A robot arm's foot is open underneath so that its plugs can be joined by hand. This part then closes the opening before the foot is bolted to a table.

Requirements, measured from the foot's sole, which lies flat on the table:
- It fits a round recess 112 mm across, whose seat is 5.5 mm above the sole.
- The seat has six M3 threads, 7 mm deep, evenly spaced on a 104 mm circle.
- An O-ring of 94 × 1.5 mm lies in a groove 1.15 mm deep in that seat, and must be pressed flat all round.
- Nothing may reach below the sole, screw heads included.
- It carries no load except the O-ring's push.
- Dust and splashes are to stay out, to IP54.
- 2,000 are needed a year.

A flat disc does the job, so I cut it by laser from 5052-H32 sheet. No bending or milling is needed, because the O-ring's groove is in the foot and the cover only has to offer it a smooth face.

Thickness is set by the recess. Ordinary M3 socket heads are 3 mm high. With a 2 mm sheet they end 5.5 − 2 − 3 = 0.5 mm above the table; with 3 mm they would stand 0.5 mm below the sole and the foot would rock. M3 × 8 screws then engage 6 mm of the 7 mm thread.

The disc is 111.2 mm across, which leaves 0.4 mm all round, and its six holes are 3.4 mm. The screws lie outside the O-ring, so their holes need no seal of their own.

CAD program (CadQuery, mm):

```python
"""Sole cover. Its lower face is on z = 0, which lies 3.5 mm above the foot's sole; its upper face meets the seat and the O-ring."""

import cadquery as cq

CLEARANCE = {2: 2.2, 2.5: 2.9, 3: 3.4, 4: 4.5, 5: 5.5, 6: 6.6, 8: 9}
SOLE_RECESS = 112
SOLE_COVER = 2
SOLE_PCD = 104
SOLE_SCREW = 3
SOLE_SCREWS = 6

result = (
    cq.Workplane("XY")
    .circle(SOLE_RECESS / 2 - 0.4)
    .extrude(SOLE_COVER)
    .polarArray(SOLE_PCD / 2, 30, 360, SOLE_SCREWS)
    .circle(CLEARANCE[SOLE_SCREW] / 2)
    .cutThruAll()
)
```
